- Keeps a stiff plate and its screw heads off the wearer's lower back, inside the belt of a worn lifting suit.
- Datum: centre of the plate, height upward.
- Plate: 70 mm wide, 100 mm high, corners of radius 14.
- Two vents go through the plate on its middle line: a 44 mm hole centred at height -16, and a slot 44 mm wide and 20 mm high, with round ends, centred at height +30.
- Four round screw heads stand on its face, 7.6 mm across and 2.2 mm high, at ±24 mm across and at heights -41 and +9 mm.
- The wearer leans on it and moves all day, through a work shirt.
- The screws must stay reachable with a key once the cushion is in place.
- 50 a year.

Hard heads 2.2 mm high would press into the back, so the cushion has to stay thicker than that under load. I choose foam 5 mm thick: squeezed to half, it still stands 0.3 mm above the heads.

It has the plate's own outline, 70 x 100 mm with 14 mm corners, so no plate edge is left bare. Four 8 mm holes let the heads sit in the foam instead of lifting it, and a key reaches them. The lowest holes leave 4 mm of foam to the rounded corners, enough to handle the piece without tearing it.

The plate's two vents run on through the foam, as the same 44 mm hole and 44 x 20 mm slot. With the screw holes alone, the foam would cover both, 23 cm2 of opening, against a back that leans on it all day. Over 8 mm of foam stays between the vents and the screw holes.

A flat sheet with four holes and the two vents is laser cut in one pass, with no die to pay for. Adhesive holds it on the plate, so no further fastener faces the wearer.

The part in OpenSCAD (millimetres):

```openscad
// Lumbar cushion.

$fn = 96;

HEAD = 7.6;  // M4, ISO 7380
BELT_BOLTS = [for (y = [-24, 24], z = [117, 167]) [y, z]];
CUSHION_T = 5;
STIFFENER = [70, 100];
STIFFENER_Z = 158;
STIFFENER_VENT = 44;
STIFFENER_SLOT = [44, 20];  // a second vent, above the screws
STIFFENER_SLOT_Y = 30;
STIFFENER_HOLES = [for (b = BELT_BOLTS) [b[0], b[1] - STIFFENER_Z]];
corner = 14;
hole = HEAD + 0.4;

module rounded_rectangle(size, r) {
    offset(r) square([size[0] - 2 * r, size[1] - 2 * r], center = true);
}

module slot(size) {
    hull()
        for (side = [-1, 1])
            translate([side * (size[0] - size[1]) / 2, 0])
                circle(d = size[1]);
}

module panel() {
    linear_extrude(CUSHION_T)
        difference() {
            rounded_rectangle(STIFFENER, corner);
            for (p = STIFFENER_HOLES)
                translate(p) circle(d = hole);
            // the plate's vents run on through the foam
            translate([0, (STIFFENER_HOLES[0][1] + STIFFENER_HOLES[1][1]) / 2])
                circle(d = STIFFENER_VENT);
            translate([0, STIFFENER_SLOT_Y])
                slot(STIFFENER_SLOT);
        }
}

panel();
```
